One straight pin carries the whole elevon of a small sprayer aircraft, in five aluminium hinges 5 mm thick with 5.2 mm bores, centred 0, 312, 624, 936 and 1,248 mm along the hinge line, and in a 5.3 mm bore through the elevon between them. It is slid in and drawn out from the wing tip, where a set screw in the outermost hinge holds it; the servo's pull of up to 160 N acts 33 mm from the middle hinge, the joint lives in rain and crop spray, and twenty pins are needed a year.

A bore of 5.2 mm calls for a 5 mm pin, and the question is whether it should be solid. Drawn 304 tube with a 0.5 mm wall has 7.1 mm² of section. If the middle hinge takes the whole 160 N in double shear, that is 11 MPa, so shear has no need of a solid rod's core. Only the set screw would gain from one, as it presses on the thin wall: it is tightened lightly and held with threadlocker, because driven hard it would dent the tube. The tube weighs about 70 g, a solid rod 195 g, and the saving lies far aft in the wing.

The elevon's bore backs the pin all the way between hinges, so the thin tube isn't left to bend over 312 mm.

Stainless steel resists rain and spray without a coating, which would rub off in the bores. But when wet it makes the aluminium hinges corrode, and the pin could then seize in them. So it goes in with waterproof grease, renewed each time it is drawn out. The tube is sawn to 1,258 mm: flush with the inner face of the first hinge, and 5 mm beyond the last.

The part in CadQuery (millimetres):

```python
"""Elevon hinge pin. Z runs outward along the hinge line, from the first hinge's inner face, 2.5 mm inboard of its centre."""

import cadquery as cq

ELEVON_HINGES = (0, 312, 624, 936, 1248)
PIN_D = 5
PIN_WALL = 0.5
HINGE_T = 5

elevon_pin = (
    cq.Workplane("XY")
    .circle(PIN_D / 2)
    .circle(PIN_D / 2 - PIN_WALL)
    .extrude(ELEVON_HINGES[-1] + HINGE_T + 5)
)

result = elevon_pin
```
